- Left side wall of a paper feeder; it stands on a steel deck and carries a swinging tray.
- Datum: machine front (y, backward), deck top (z) and the cheek's inner face. Points below are (y, z).
- Deck: M3 threads 15 outside the inner face, at y = 134 and 289. The machine's wall is 30 outside it.
- Tray: swings on a 5 mm shoulder screw at (298.1, 188.3). The screw stands on a bent flange, so it may lean slightly. The tray leans back and rises at 65 degrees. Square to that slope, its side reaches from 6 behind the pivot to 10 before it; the tray ends 10 above the pivot, in a lip 7 high.
- Cross pieces, with M3 threads in their end flanges: chute (166.3, 13.7) and (193.5, 26.4); roof (135.0, 26.8) and (147.1, 33.8); spring bridge (291.3, 107.5) and (296.4, 118.4).
- Load: 13 N of paper, and a user's 50 N push backward at the pivot.
- 300 a year.

All the feeder's angles come from hole positions, so they are cut in one flat plate by laser. It is 3 mm steel with a single bend, a foot turned outward, away from the paper.

The foot is 22 mm wide and has slots with 2 mm of travel across the machine, so the feeder can settle to its real width before it is tightened. A 50 N push at 188 mm height puts 50 x 188 / 155 = 61 N on a foot screw. Sideways the plate alone would be limp; the three cross pieces hold it.

The upper part narrows to a horn that follows the tray's edge up to the pivot and covers its side. The pivot hole is drilled 5.2 mm, so a slightly leaning screw still turns. The other holes are 3.4 mm clearance, since the threads are in the cross pieces. Powder coat finishes it, with the pivot hole masked: 0.08 mm of coat on the hole's wall would take 0.16 of the 0.2 mm that the screw has to lean in.

CAD program (FreeCAD, mm):

```python
"""Left cheek. x from its inner face, y from the machine's front, z from the table: the deck's top is at z = 73."""

import math
import FreeCAD as App
import Part
from FreeCAD import Vector

DOWN = Vector(0, 0, -1)
RIGHT = Vector(1, 0, 0)

PLATE = 3
SHEET = 2
BEND_R = 2
PLATE_BEND, SHEET_BEND = BEND_R + PLATE, BEND_R + SHEET  # outer radii
CLEAR = {2: 2.4, 3: 3.4, 4: 4.5, 5: 5.5}
PIVOT_D = 5
FOOT_H = 10
PROFILE = 20
RAIL_CELLS = 3
RAIL_TOP = FOOT_H + PROFILE * RAIL_CELLS
DECK_Z = RAIL_TOP + PLATE
TRAY_FOOT = (223.5, 125)
TRAY_ANGLE = 65
CHUTE_ANGLE = 25
TRAY = App.Placement(Vector(0, *TRAY_FOOT), App.Rotation(Vector(1, 0, 0), TRAY_ANGLE))  # y up the tray, z out of its face
CHUTE = App.Placement(Vector(0, *TRAY_FOOT), App.Rotation(Vector(1, 0, 0), CHUTE_ANGLE))
TRAY_L = 165
TRAY_LIP = 7
TRAY_PIVOT = (155, -10)  # on the tray
PIVOT_HOLE = PIVOT_D + 0.2  # the tray's pivot screws stand on bent flanges, and need room to lean
CHUTE_SCREWS = [(-68, -10.5), (-38, -10.5)]
BRIDGE_Y = 85
BRIDGE_Z = -27
BRIDGE_SCREWS = [(BRIDGE_Y + side * 6, BRIDGE_Z - 11) for side in (-1, 1)]
FUNNEL_AT = (112, DECK_Z + 2.6 + SHEET_BEND)
FUNNEL_ANGLE = 30
FUNNEL = App.Placement(Vector(0, *FUNNEL_AT), App.Rotation(Vector(1, 0, 0), FUNNEL_ANGLE))
FUNNEL_SCREWS = [(30, 6), (44, 6)]
CHEEK_FOOT, CHEEK_YS, CHEEK_RIM = 22, (126, 297), (-19, TRAY_LIP)  # rim: behind and before the tray's face
CHEEK_SCREW_X, CHEEK_SCREW_YS = 15, (134, 289)  # from the cheek's inner face


def holes(places, d):
    return [Part.makeCylinder(d / 2, PLATE, Vector(u, v, 0)) for u, v in places]


def slots(places, d, travel):
    """Slots along x, with that travel between the centres of their ends."""
    r, half = d / 2, travel / 2
    cutters = []
    for x, y in places:
        c = Vector(x, y, 0)
        wire = Part.Wire([
            Part.LineSegment(c + Vector(-half, -r, 0), c + Vector(half, -r, 0)).toShape(),
            Part.Arc(c + Vector(half, -r, 0), c + Vector(half + r, 0, 0), c + Vector(half, r, 0)).toShape(),
            Part.LineSegment(c + Vector(half, r, 0), c + Vector(-half, r, 0)).toShape(),
            Part.Arc(c + Vector(-half, r, 0), c + Vector(-half - r, 0, 0), c + Vector(-half, -r, 0)).toShape(),
        ])
        cutters.append(Part.Face(wire).extrude(Vector(0, 0, PLATE)))
    return cutters


def outline(*corners):
    """A polygon of corners (u, v), or (u, v, radius) where they are rounded."""
    points = [Vector(c[0], c[1], 0) for c in corners]
    rounds = []
    for i, c in enumerate(corners):
        p = points[i]
        if len(c) > 2 and c[2]:
            a = (points[i - 1] - p).normalize()
            b = (points[(i + 1) % len(points)] - p).normalize()
            half = a.getAngle(b) / 2
            reach = c[2] / math.tan(half)
            middle = p + (a + b).normalize() * (c[2] / math.sin(half) - c[2])
            rounds.append([p + a * reach, middle, p + b * reach])
        else:
            rounds.append([p])
    edges = []
    for last, this in zip(rounds[-1:] + rounds, rounds):
        edges.append(Part.LineSegment(last[-1], this[0]).toShape())
        if len(this) == 3:
            edges.append(Part.Arc(*this).toShape())
    return Part.Face(Part.Wire(edges))


def bend(centre, a, b, t, r=BEND_R):
    """The section of a bend about centre, between two faces that look toward a and b."""
    middle = (a + b).normalize()
    inner, outer = [Part.Arc(centre + a * k, centre + middle * k, centre + b * k).toShape() for k in (r, r + t)]
    start, end = [Part.LineSegment(centre + v * r, centre + v * (r + t)).toShape() for v in (a, b)]
    return Part.Face(Part.Wire([inner, end, outer, start]))


def yz(frame, point):
    """A point of a tilted piece of the feeder in the machine's y and z."""
    p = frame.multVec(Vector(0, *point))
    return p.y, p.z


CHEEK_HOLES = [yz(frame, p) for frame, places in ((CHUTE, CHUTE_SCREWS), (TRAY, BRIDGE_SCREWS), (FUNNEL, FUNNEL_SCREWS)) for p in places]

(y0, y1), (behind, before), heel, pivot = CHEEK_YS, CHEEK_RIM, DECK_Z + PLATE_BEND, yz(TRAY, TRAY_PIVOT)
horn = [(100, -49, 8), (118, behind, 10), (TRAY_L, behind, 3), (TRAY_L, before, 2), (85, before, 20)]

# the upright plate, drawn flat and then stood up across y and z
plate = outline((y0, heel), (y1, heel), (y1, 145, 20), *[(*yz(TRAY, c[:2]), c[2]) for c in horn], (155, 168, 12), (y0, 120, 15))
plate = plate.extrude(Vector(0, 0, PLATE))
plate = plate.cut(holes(CHEEK_HOLES, CLEAR[3]) + holes([pivot], PIVOT_HOLE))
plate.Placement = App.Placement(Vector(-PLATE, 0, 0), App.Rotation(Vector(1, 1, 1), 120))

corner = bend(Vector(-PLATE_BEND, y0, heel), RIGHT, DOWN, PLATE).extrude(Vector(0, y1 - y0, 0))

foot = outline((-PLATE_BEND, y0), (-CHEEK_FOOT, y0, 3), (-CHEEK_FOOT, y1, 3), (-PLATE_BEND, y1))
foot = foot.extrude(Vector(0, 0, PLATE))
foot = foot.cut(slots([(-CHEEK_SCREW_X, y) for y in CHEEK_SCREW_YS], CLEAR[3], 2))
foot.translate(Vector(0, 0, DECK_Z))

result = plate.multiFuse([corner, foot]).removeSplitter()
Part.show(result)
```
